For quick indexing, a dividing head locks its spindle with a pin that enters one of 24 holes in a plate. Design the pin. Lengths are ahead of the tilt axis.

- It slides in a 10 mm bore, parallel to the spindle and 48 mm from its axis. The bore runs from the body's face at 30 mm back to a flat floor at −8 mm.
- The plate's rear face is at 40 mm. It is 9 mm thick, with straight 6 mm holes.
- A hardened pinion moves the pin 8 mm. It has 11 teeth of module 0.7, shifted by 0.4 module, and is 10 mm wide. Its axis crosses at 11 mm, 5.93 mm outside the pin's axis. A disc spring between the body and the pinion's boss presses with about 200 N. It rubs at a radius of at least 5.1 mm, and this friction holds the pinion where it is left.
- Withdrawn, the pin rests on the bore's floor and clears the plate.
- Engaged, it must leave no play in the hole.
- 20 N m on the spindle puts 20/0.048 = 417 N sideways on it.
- It is used many times a day, with oil and some chips.
- 2,000 are needed a year.

A parallel pin needs clearance to enter its hole, and that clearance would become play at the work. So the tip tapers from 6.4 to 5 mm over 7 mm. After the 8 mm stroke it is exactly 6 mm across at the plate's rear face and wedges there. The shoulder is still 2 mm short of the plate, so a worn hole is taken up by going deeper.

The taper rises 0.1 mm per mm on each side. A side load of 417 N therefore pushes back with at most 417 × 0.1 = 42 N. With a friction coefficient of 0.1 for oiled steel, the taper itself resists with about as much. The disc spring adds 200 × 0.1 × 5.1/3.85 = 26 N at the pinion's pitch radius, so the pin stays in.

The pin is turned from case-hardening steel. It is hardened because the tip and teeth rub at every use, then ground to 9.97 mm for a close slide. Engaged, it still has 30 mm in the bore, 29 mm of it at full diameter. The taper does not take up the slide's own clearance of 0.03 mm. At the plate, 10 mm ahead of the bore, this lets the tip move 0.03 × (1 + 2 × 10/29) = 0.05 mm sideways, which is 0.06° at the spindle. Withdrawn, its tip stands 3 mm from the plate.

The rack is cut into a flat 2.5 mm above the axis. The flat is 23 mm long, so the pinion's teeth clear the round parts of the pin over the whole stroke.

CAD program (CadQuery, mm):

```python
"""Direct pin. Lies along X with its rack on top, as it does in the body."""

from math import pi, radians, tan
import cadquery as cq

FIT = 0.03
FACE = 30
PIN_D = 10
PIN_BACK = -8
PIN_TIP_L = 7
PIN_TIP_D = (6.4, 5)
RACK_MODULE, RACK_TOP, RACK_FROM, RACK_TO, RACK_GAPS = 0.7, 2.5, -4, 19, range(-6, 3)
PINION_X = 11
BACKLASH = 0.12

pitch, line, slope = pi * RACK_MODULE, RACK_TOP - RACK_MODULE, tan(radians(20))
pin = (
    cq.Workplane("XY")
    .polyline([(PIN_BACK, 0), (FACE + PIN_TIP_L, 0), (FACE + PIN_TIP_L, PIN_TIP_D[1] / 2), (FACE, PIN_TIP_D[0] / 2), (FACE, (PIN_D - FIT) / 2),
               (PIN_BACK + 1, (PIN_D - FIT) / 2), (PIN_BACK, PIN_D / 2 - 1)])
    .close()
    .revolve(360, (0, 0, 0), (1, 0, 0))
)
pin = pin.cut(
    cq.Workplane("XY", origin=(RACK_FROM, 0, RACK_TOP))
    .box(RACK_TO - RACK_FROM, PIN_D, PIN_D, centered=(False, True, False))
)

floor, mouth = (pitch / 4 + BACKLASH / 2 + k * RACK_MODULE * slope for k in (-1.25, 1))
gap = (
    cq.Workplane("XZ")
    .polyline([(-floor, -1.25 * RACK_MODULE), (floor, -1.25 * RACK_MODULE), (mouth, RACK_MODULE), (-mouth, RACK_MODULE)])
    .close()
    .extrude(PIN_D, both=True)
)
for k in RACK_GAPS:
    pin = pin.cut(gap.translate((PINION_X + k * pitch, 0, line)))

result = pin
```
